The pin links a tamping rammer's connecting rod to the fork of its piston rod.

- The fork is 40 mm across its outer flats, with a 20 mm slot and a 16 mm hole through both arms.
- The connecting rod's eye, in aluminium, is 18 mm wide with a plain 16 mm bore.
- The eye rocks about 8 degrees each way, 11 times a second.
- Load: up to 6 kN, reversing; now and then 10.5 kN, when the foot overruns its springs.
- Lubrication is by splashed oil.
- Room, from the fork's middle along the pin: 43 mm forward, 27 mm rearward.
- It goes in from the front, and must be held both ways and come out again for service.
- 1,500 a year.

Wear decides the surface and bending decides the core. The pin is 16MnCr5, turned, case hardened to 60 HRC and ground, so it has a hard skin over a tough middle.

It measures 15.96 mm, which slides into the 16 mm holes. At 6 kN its two shear sections see 15 MPa. Bending between the fork's arms gives 31.5 N m, or about 79 MPa. Pressure in the eye is 6,000 / (16 × 18) = 21 MPa. The rare 10.5 kN raises these to 26, 138 and 36 MPa.

A head 22 mm across and 3 mm thick stops the pin at the front flat. At the rear, a groove 1.1 mm wide begins 40.2 mm from the head, just outside the 40 mm fork, and takes a standard circlip for 16 mm shafts. The shank ends at 45 mm, which is 25 mm behind the fork's middle and 2 mm inside the room. Its end is chamfered to enter the holes.

The part in FreeCAD (millimetres):

```python
"""Piston pin. Z runs rearward from the head's seat on the fork's front flat, 20 mm forward of the fork's middle."""

import FreeCAD as App
import Part
from FreeCAD import Vector

FORK_FLATS = 40
PIN_D = 16

PIN_FIT, PIN_L, PIN_HEAD, PIN_GROOVE = PIN_D - 0.04, FORK_FLATS + 5, (22, 3), (15.2, FORK_FLATS + 0.2, 1.1)  # groove for a DIN 471 ring 16

groove_base = Vector(0, 0, PIN_GROOVE[1])
groove = Part.makeCylinder(20 / 2, PIN_GROOVE[2], groove_base).cut(
    Part.makeCylinder(PIN_GROOVE[0] / 2, PIN_GROOVE[2], groove_base)
)

head = Part.makeCylinder(PIN_HEAD[0] / 2, PIN_HEAD[1], Vector(0, 0, -PIN_HEAD[1]))
shank = Part.makeCylinder(PIN_FIT / 2, PIN_L)
shank = shank.makeChamfer(1, [e for e in shank.Edges if e.BoundBox.ZMin > PIN_L - 0.01])

result = head.fuse(shank).cut(groove).removeSplitter()
Part.show(result)
```
